To tension its tracks, the robot pushes each idler forward on a slide. Your part is the fixed abutment that the jack screw works from.

Origin: the slide's rear end face as first fitted, on the hull's outer face, at the height of the end face's middle, where the jack screw's axis lies; x rearward. The slide can move back 5 mm and forward 25 mm. The jack screw is an M8 × 60 hexagon bolt, parallel to the hull and 11.5 mm off it, with its tip on the slide's end. A lock nut follows behind your part.

The hull wall has two M8 threads at x = 16, 13 mm above and below the screw's axis. Wheels turn 30.5 mm from the wall.

Design for 4 kN along the screw, in mud and rain. Volume: 60 a year.

The screw pushes 11.5 mm away from the wall, so the lug has to resist tipping as well as sliding. A plain block does both. It is milled from 6061-T6 bar, 20 mm long, 46 high and 23 deep.

The tipping moment is 4 kN × 11.5 mm = 46 N m. Over the 10 mm from screws to edge it puts 2.3 kN on each M8 screw, which is light for that size.

The jack screw's thread goes right through the 20 mm, which is 2.5 diameters, enough for aluminium. It passes between the two fixing holes with 4.5 mm of metal on either side. The front face stands 6 mm behind the slide's end, so the slide can still go back its 5 mm.

With its screw heads the lug stays within 27.5 mm of the wall, clear of the wheels. The corners have 3 mm radii, and the block is painted.

The part in build123d (millimetres):

```python
"""Tension lug, the same on both sides. Drawn as the left one, from the idler's axis as first fitted, halfway through the lug's depth:
the brief's origin lies at x = 200, y = 11.5, z = 38. x is rearward, y toward the hull, z up."""

from build123d import *

T19 = 19.05
PITCH = {3: 0.5, 4: 0.7, 5: 0.8, 6: 1.0, 8: 1.25, 10: 1.5, 12: 1.75}  # ISO 261, coarse
CLEARANCE = {3: 3.4, 4: 4.5, 5: 5.5, 6: 6.6, 8: 9, 10: 11, 12: 13.5}  # ISO 273, medium
CAP_HEAD = {3: 5.5, 4: 7, 5: 8.5, 6: 10, 8: 13, 10: 16, 12: 18}
BUTTON = "ISO7380"
FLUSH = "ISO10642"
HEX = "ISO4017"
UP = (0, 0, 1)
REAR = (1, 0, 0)
LEFT = (0, -1, 0)
HERE = Location()


def facing(point, out, x_dir=None):
    """A place whose z points along out."""
    return Plane(Vector(point), x_dir=x_dir, z_dir=Vector(out)).location


def cut_at(places, profile):
    """Sinks a round tool, given as (diameter, z) from its top to its tip, at each place."""
    tool = Solid.revolve(Face(Wire.make_polygon([(d / 2, 0, z) for d, z in [(0, profile[0][1]), *profile]])), 360, Axis.Z)
    with Locations(*places):
        add(tool, mode=Mode.SUBTRACT)


def bored(places, d, depth, lead=0.0):
    """Flat-bottomed seats."""
    cut_at(places, [(d + 2 * lead, 0), *[(d, -lead)] * bool(lead), (d, -depth), (0, -depth)])


def tapped(places, m, depth):
    """Blind threads; the tap drill goes two and a half pitches further."""
    core, deeper = round(m - PITCH[m] + 0.01, 1), depth + 2.5 * PITCH[m]
    cut_at(places, [(m, 0), (m, -depth), (core, -depth), (core, -deeper), (0, -deeper - 0.3 * core)])


class Screws:
    """Like screws. A place is the middle of the face under the head, its z pointing out of the work.
    frame: where the piece that is being drawn lies among those places."""

    def __init__(self, standard, m, length, points, out=UP):
        self.standard, self.m, self.length = standard, m, length
        self.tapped_to = length + round(1.7 * PITCH[m], 1)  # past the screw's tip by the tap's lead
        self.places = [p if isinstance(p, Location) else facing(p, out) for p in points]

    def on(self, side):
        """The same screws on the left (-1, as drawn) or on the right (1)."""
        flip = Vector(1, -side, 1)
        return Screws(self.standard, self.m, self.length, [facing(*([a * b for a, b in zip(v, flip)] for v in (p.position, p.z_axis.direction))) for p in self.places])

    def seen_from(self, frame):
        return [frame.inverse() * place for place in self.places]

    def clear(self, frame=HERE, sunk=0.0, edge=0.0):
        """Clearance holes, countersunk for flush heads, or counterbored sunk deep, with the mouth broken by edge."""
        hole, head = CLEARANCE[self.m], 2.24 * self.m
        if self.standard == FLUSH:
            mouth = [(head, 0), (hole, (hole - head) / 2)]
        else:
            bore = CAP_HEAD[self.m] + 1
            mouth = [(bore + 2 * edge, sunk), *[(bore, sunk - edge)] * bool(edge), (bore, 0), (hole, 0)] if sunk else [(hole, 0)]
        cut_at(self.seen_from(frame), [*mouth, (hole, -self.length), (0, -self.length)])

    def tap(self, frame=HERE):
        tapped(self.seen_from(frame), self.m, self.tapped_to)

    def tap_through(self, frame=HERE, more=12):
        bored(self.seen_from(frame), self.m, self.length + more)

    def threads(self, start, frame=HERE):
        """The tapped holes of a bought unit, whose face lies start under the heads."""
        return [{"male": False, "d": self.m, "pitch": PITCH[self.m], "from": (place * Pos(0, 0, -start)).position, "to": (place * Pos(0, 0, -self.tapped_to)).position} for place in self.seen_from(frame)]


ARM_GAP = 4
CARRIER = ARM_GAP + T19  # the depth of lug and slide, from the hull's wall outward
TAIL_END = 200
TAIL_Z = 38
LUG_X = 216
LUG_LONG = 20
LUG_SCREWS = Screws(BUTTON, 8, 35, [(LUG_X, -CARRIER / 2, TAIL_Z + z) for z in (-13, 13)], LEFT)
TENSION_SCREW = Screws(HEX, 8, 60, [(TAIL_END + 60, 0, TAIL_Z)], REAR)

with BuildPart() as lug:
    with BuildSketch(Plane.XZ):
        with Locations((LUG_X, TAIL_Z)):
            RectangleRounded(LUG_LONG, 46, 3)
    extrude(amount=CARRIER / 2, both=True)
    LUG_SCREWS.clear()
    TENSION_SCREW.tap_through()

result = lug.part
```
